On the side of a robot's elbow is a box where cables are plugged together. We need its lid, which also holds the gland through which eight cables come in.

- Datum: the centre of the four M4 threads in the box, which lie at ±44 mm toward the rear and front and ±55.5 mm up and down.
- The opening runs from −36 to +42 mm (rear positive) and ±47.5 mm in height.
- The side of the box is 128 × 151 mm, centred on the datum.
- The gland has an M40 × 1.5 thread, 10 mm long, at +12 mm and −0.5 mm. Its hexagon outside and its 5 mm nut inside are both 46 mm across flats.
- The cables swing with the elbow and tug at the gland.
- A 1.5 mm rubber gasket must be pressed all round: IP54, with dust and spatter.
- 400 a year.

This lid has two jobs: it presses a gasket with only four screws, up to 111 mm apart, and it takes the pull of a cable bundle. Both bend it, so I use 3 mm DC01 sheet. The gland's 10 mm thread still passes the sheet and its 5 mm nut, 8 mm in all.

It is a flat rectangle, 104 × 127 mm with 6 mm corners, laser-cut and powder-coated. The edge lies 8 mm outside the screw centres, which covers the land round the opening and stays within the side of the box.

The gland's hole is 40.5 mm, for easy entry of the M40 thread. The nut measures 53 mm over its corners, so it reaches 12 + 26.6 = 38.6 mm toward the rear and clears the opening's edge at 42 mm. The screw holes are 4.5 mm.

The model, in build123d:

```python
"""Cable box cover. x points to the rear, y up, and z from the outer face into the box; the datum, the centre of the four screws, lies at (-148, 225.5)."""

import math
from collections import namedtuple
from build123d import *

Round = namedtuple("Round", "u v r")  # in an outline: an arc about this centre; (u, v, r) is a corner with that radius


def grid(us, vs):
    return [(u, v) for u in us for v in vs]


def rect(u0, u1, v0, v1, r=0):
    return [(u0, v0, r), (u1, v0, r), (u1, v1, r), (u0, v1, r)]


CLEAR = {3: 3.4, 4: 4.5, 5: 5.5, 6: 6.6, 8: 9, 10: 11, 12: 13.5}  # ISO 273 medium
THICK_SHEET = 3
GLAND_THREAD = 40
BOX_COVER = rect(-200, -96, 162, 289, 6)
BOX_COVER_SCREWS = grid((-192, -104), (170, 281))
BOX_GLAND = (-136, 225)


def spot(axis, level, p=(0, 0)):
    """The point (u, v) of the plane square to an axis: u, v are y, z for X; x, z for Y; x, y for Z."""
    return Vector({"X": (level, p[0], p[1]), "Y": (p[0], level, p[1]), "Z": (p[0], p[1], level)}[axis[-1]])


def unit(way):
    return spot(way, -1 if way[0] == "-" else 1)


def corners(points, inset=0):
    """An outline as (start, middle or None, end) of each corner's arc, anticlockwise."""
    if sum(a[0] * b[1] - a[1] * b[0] for a, b in zip(points, points[1:] + points[:1])) < 0:
        points = points[::-1]
    lines = []
    for a, b in zip(points, points[1:] + points[:1]):
        ra, rb = (p.r if isinstance(p, Round) else 0 for p in (a, b))
        span = complex(b[0] - a[0], b[1] - a[1])
        lean = -math.asin((rb - ra) / abs(span))
        along = span / abs(span) * complex(math.cos(lean), math.sin(lean))
        lines.append((complex(a[0], a[1]) - 1j * along * (ra - inset), along))
    arcs = []
    for p, (p0, d0), (p1, d1) in zip(points, lines[-1:] + lines[:-1], lines):
        bend = math.atan2((d1 / d0).imag, (d1 / d0).real)
        if isinstance(p, Round):
            centre, r, bend = complex(p.u, p.v), p.r - inset, bend % math.tau
        else:
            tip = p0 + d0 * ((p1 - p0) / d1).imag / (d0 / d1).imag
            if len(p) < 3 or not p[2]:
                arcs.append((tip, None, tip))
                continue
            r = max(p[2] - inset, min(p[2], 3)) if bend > 0 else -p[2] - inset
            centre = tip - d0 * r * math.tan(bend / 2) + 1j * d0 * r
        arcs.append(tuple(centre - 1j * r * d0 * complex(math.cos(t), math.sin(t)) for t in (0, bend / 2, bend)))
    return arcs


def sketch(points, place, inset=0):
    arcs, edges = corners(points, inset), []
    at = lambda c: place((c.real, c.imag))
    for (a, middle, b), following in zip(arcs, arcs[1:] + arcs[:1]):
        if middle is not None:
            edges.append(Edge.make_three_point_arc(at(a), at(middle), at(b)))
        if abs(following[0] - b) > 1e-6:
            edges.append(Edge.make_line(at(b), at(following[0])))
    return Face(Wire(edges))


def prism(axis, points, start, end, inset=0, edge=(0, 0)):
    """An outline extruded along an axis; edge: the fillets at its start and its end."""
    face = sketch(points, lambda p: spot(axis, start, p), inset)
    solid = extrude(face, abs(end - start), spot(axis, end - start).normalized(), mode=Mode.PRIVATE).solid()
    for level, r in zip((start, end), edge):
        if r:
            solid = solid.fillet(r, [e for e in solid.edges() if all(abs((e @ t).dot(unit(axis)) - level) < 1e-4 for t in (0, 0.5, 1))])
    return solid


Flat = namedtuple("Flat", "outline thick holes openings tapped", defaults=((), ()))
BOX_LID = Flat(BOX_COVER, THICK_SHEET, [(CLEAR[4], BOX_COVER_SCREWS), (GLAND_THREAD + 0.5, [BOX_GLAND])])
flat = BOX_LID

with BuildPart() as p:
    add(prism("Z", flat.outline, 0, flat.thick))
    for d, centres in (*flat.holes, *flat.tapped):
        with Locations(*[(*at[:2], flat.thick) for at in centres]):
            Hole(d / 2)
    for opening in flat.openings:
        add(prism("Z", opening, 0, flat.thick), mode=Mode.SUBTRACT)

result = p.part
```
